- Job: one half of a two-part clamp that joins a horizontal brace to a drone's landing leg, so that the legs don't spread on landing.
- Datum: where the two tube axes cross; x along the brace, z up in the plane of both tubes, which is also the parting plane.
- Leg: 25 mm tube, its upper end leaning 11.9° toward the brace.
- Brace: 18 mm tube with a 1.5 mm wall. It starts at x = 17 and has a 6.4 mm cross hole at x = 40, square to the parting plane.
- Other half: ears, their outer faces 6 mm from the parting plane, with 4.5 mm screw holes at (x, z) = (-17.6, 3.7), (26, 14) and (26, -14).
- Load: up to 390 N of pull along the brace, shared by both halves.
- Wet grass, mud and knocks. The brace must come off for repair. 400 a year.

Two bores that meet 11.9° off square are awkward to mill and need no tool at all when printed, so this half is PA12 from the powder printer. The nylon also takes knocks without scratching the tubes.

The leg's collar is 40 mm long and the brace's socket reaches to x = 56, which gives the brace 39 mm of hold; both have 3.5 mm walls. Friction on a smooth tube is not to be trusted for the pull, so a 6 mm peg stands in the socket at x = 40 and enters the brace's hole. Half of 390 N over 28 mm² is 7 MPa in shear, low for PA12.

The half stops 0.4 mm short of the parting plane, so that the screws squeeze the tubes before the halves touch. Its ears are 9.6 mm thick with 3.3 mm pilot holes, in which 4.2 mm tapping screws cut their own thread.

The part in build123d (millimetres):

```python
"""Brace clamp right."""

import math
from typing import NamedTuple
from build123d import *

CLEAR = {3: 3.4, 4: 4.5, 5: 5.5, 6: 6.6, 8: 9}
GEAR_D = 25
GEAR_LEAN = 12.3
GEAR_PATH = [(42, 0), (167, 0), (283, -463), (128, -463), (82, -255)]  # one half, in the frame's own plane
BRACE_D = 18
BRACE_WALL = 1.5
BRACE_SHORT = 17
TEE_WALL, TEE_COLLAR, TEE_SOCKET, TEE_GAP = 3.5, 40, 56, 0.4
TEE_PEG_X, TEE_PEG_D = 40, 6  # pegs that lock the brace
LEG_SPLAY = math.atan2(GEAR_PATH[2][0] - GEAR_PATH[1][0], -GEAR_PATH[2][1])
TEE_ANGLE = math.degrees(math.asin(math.sin(math.radians(GEAR_LEAN)) * math.cos(LEG_SPLAY)))
LOW = (Align.CENTER, Align.CENTER, Align.MIN)


class Bore(NamedTuple):
    """A hole: its mouth, direction, size and depth; its thread, countersink, or reamed wall."""

    at: tuple
    along: tuple
    d: float
    depth: float
    tap: int = 0
    tap_depth: float = 0
    sink: float = 0
    ream: bool = False
    through: bool = True


def clear(at, along, m, depth, sunk=False):
    return Bore(at, along, CLEAR[m], depth, sink=round(2.24 * m, 2) * sunk)


def drill(bores):
    """Cuts the holes into the part that is being built."""
    for b in bores:
        with Locations(Plane(b.at, z_dir=b.along)):
            if b.depth > b.tap_depth:
                Cylinder(b.d / 2, b.depth, align=LOW, mode=Mode.SUBTRACT)
            if b.tap:
                Cylinder(b.tap / 2, b.tap_depth, align=LOW, mode=Mode.SUBTRACT)
            if b.sink:
                Cone(b.sink / 2, b.d / 2, (b.sink - b.d) / 2, align=LOW, mode=Mode.SUBTRACT)


def polar(r, angle):
    return r * math.cos(math.radians(angle)), r * math.sin(math.radians(angle))


def spun(point, angle):
    (c, s), (x, y) = polar(1, angle), point[:2]
    return (c * x - s * y, s * x + c * y, *point[2:])


TEE_LUG, TEE_BOSS = 6, 10  # the ears for the screws' heads, and for their threads
TEE_SCREWS = [spun((-GEAR_D / 2 - 5.5, 0), -TEE_ANGLE), (26, BRACE_D / 2 + 5), (26, -BRACE_D / 2 - 5)]
TEE_PILOTS = [Bore((x, 0, z), (0, -1, 0), 3.3, 2 * TEE_BOSS) for x, z in TEE_SCREWS]  # the screws cut their own thread
side = -1

with BuildPart() as clamp:
    with Locations(Rot(0, TEE_ANGLE, 0)):
        Cylinder(GEAR_D / 2 + TEE_WALL, TEE_COLLAR)
    with Locations(Rot(0, 90, 0)):
        Cylinder(BRACE_D / 2 + TEE_WALL, TEE_SOCKET, align=LOW)
    with BuildSketch(Plane.XZ):
        with Locations(Location(TEE_SCREWS[0], -TEE_ANGLE)):
            RectangleRounded(11, TEE_COLLAR - 12, 3)
        with Locations((20, 0)):
            RectangleRounded(23, 2 * TEE_SCREWS[1][1] + 10, 4)
    extrude(amount=TEE_LUG if side > 0 else TEE_BOSS, both=True)
    with Locations(Rot(0, TEE_ANGLE, 0)):
        Cylinder(GEAR_D / 2, 2 * TEE_COLLAR, mode=Mode.SUBTRACT)
    with Locations(Location((BRACE_SHORT - 1, 0, 0), (0, 90, 0))):
        Cylinder(BRACE_D / 2, TEE_SOCKET, align=LOW, mode=Mode.SUBTRACT)
    with Locations(Plane((TEE_PEG_X, side * (BRACE_D / 2 + 1), 0), z_dir=(0, -side, 0))):
        Cylinder(TEE_PEG_D / 2, BRACE_WALL + 2.5, align=LOW)
    drill(TEE_PILOTS if side < 0 else [hole for x, z in TEE_SCREWS for hole in (clear((x, 0, z), (0, 1, 0), 4, TEE_LUG), Bore((x, TEE_LUG, z), (0, 1, 0), 8.8, 12))])
    split(bisect_by=Plane((0, side * TEE_GAP, 0), z_dir=(0, side, 0)))

result = clamp.part
```
